Seen through an arch above a robot's laser scanner, the inside of the machine must not show, and dust and splashes must not get in. This part closes off the space behind the arch.

- It stands on a 2 mm metal sheet. Datum: the sheet's top face, at the line between two M3 screw holes 36 mm apart.
- The sheet's opening is 63 mm wide and starts 14 mm ahead of the datum. From 29 mm ahead the sheet slopes up at 47 degrees. The opening's top edge is about 26 mm up.
- The scanner's dome, 40 mm wide, is centred 54 mm ahead and reaches 2 mm up. It must not be touched.
- The sheet ends 19 mm behind the datum.
- No load beyond handling; the inside should be dark.
- 300 a year.

This is an open box with a slanted mouth, and 300 a year don't pay for a mould. I have it laser sintered in PA12 and dyed black, which also darkens the inside.

Two cheeks, a back and a top, all 2 mm thick, enclose a space 64 mm wide, half a millimetre outside the opening on each side. The ceiling is 29 mm up, clear of the arch's top edge, so the part's own edge doesn't show below it. The dome keeps more than 25 mm of air above it.

The front is cut along the sheet's slope with a 0.4 mm gap. The hood then rests on the flat only, and a small error in the bend angle doesn't lift it. Left open, the 0.4 mm gap would let dust and splashes in, and so would a dry joint on the flat. So before the hood is screwed down, it gets a 2 mm bead of black neutral-cure silicone all round its rim: up the slant, across the top, and under the cheeks and the back wall. The hood is pressed down until it sits on the flat, and what squeezes out into the opening is wiped off before it cures.

Behind the back wall a 2 mm flange runs 6 mm past the two screw holes. It ends 13 mm short of the sheet's edge. The holes are 3.4 mm for M3.

CAD program (CadQuery, mm):

```python
"""Lidar hood: cheeks, back, top and a screw flange, behind the arch.

Drawn where it stands in the robot: the brief's datum is at (0, -120, 205), ahead is -y and up is +z.
"""

import math
import cadquery as cq

SLOT_Z1 = 203
ROOF_T = 2
WELL_W = 63
WELL_Y0 = -206
WELL_Y1 = -134
POCKET_WALL = 2
HOOD_Z = 234
CREASE_Y = -150
ROOF_SLOPE = 47
HOOD_SCREWS = [(-18, -120), (18, -120)]


def sin(a):
    return math.sin(math.radians(a))


def cos(a):
    return math.cos(math.radians(a))


def slope_y(z):
    """The hood's front edge at height z, parallel to the sheet's slope."""
    gap = ROOF_T + 0.4  # the gap is filled with silicone, which also runs under the cheeks and the back
    return CREASE_Y + (gap - (z - SLOT_Z1) * cos(ROOF_SLOPE)) / sin(ROOF_SLOPE)


t, low, half, back = POCKET_WALL, SLOT_Z1 + ROOF_T, WELL_W / 2 + 0.5, WELL_Y1 + 0.5
top, flange_end = HOOD_Z + t, HOOD_SCREWS[0][1] + 6

# side outline of the hood and its flange
hood = (
    cq.Workplane("YZ")
    .polyline([
        (slope_y(low), low),
        (flange_end, low),
        (flange_end, low + t),
        (back + t, low + t),
        (back + t, top),
        (slope_y(top), top),
    ])
    .close()
    .extrude(half + t, both=True)
)

# room between the cheeks, open to the front and below
well = (
    cq.Workplane("XY", origin=(0, 0, low))
    .center(0, (WELL_Y0 + back) / 2)
    .rect(2 * half, back - WELL_Y0)
    .extrude(HOOD_Z - low)
)

screws = (
    cq.Workplane("XY", origin=(0, 0, low))
    .pushPoints(HOOD_SCREWS)
    .circle(3.4 / 2)
    .extrude(t)
)

result = hood.cut(well).cut(screws)
```
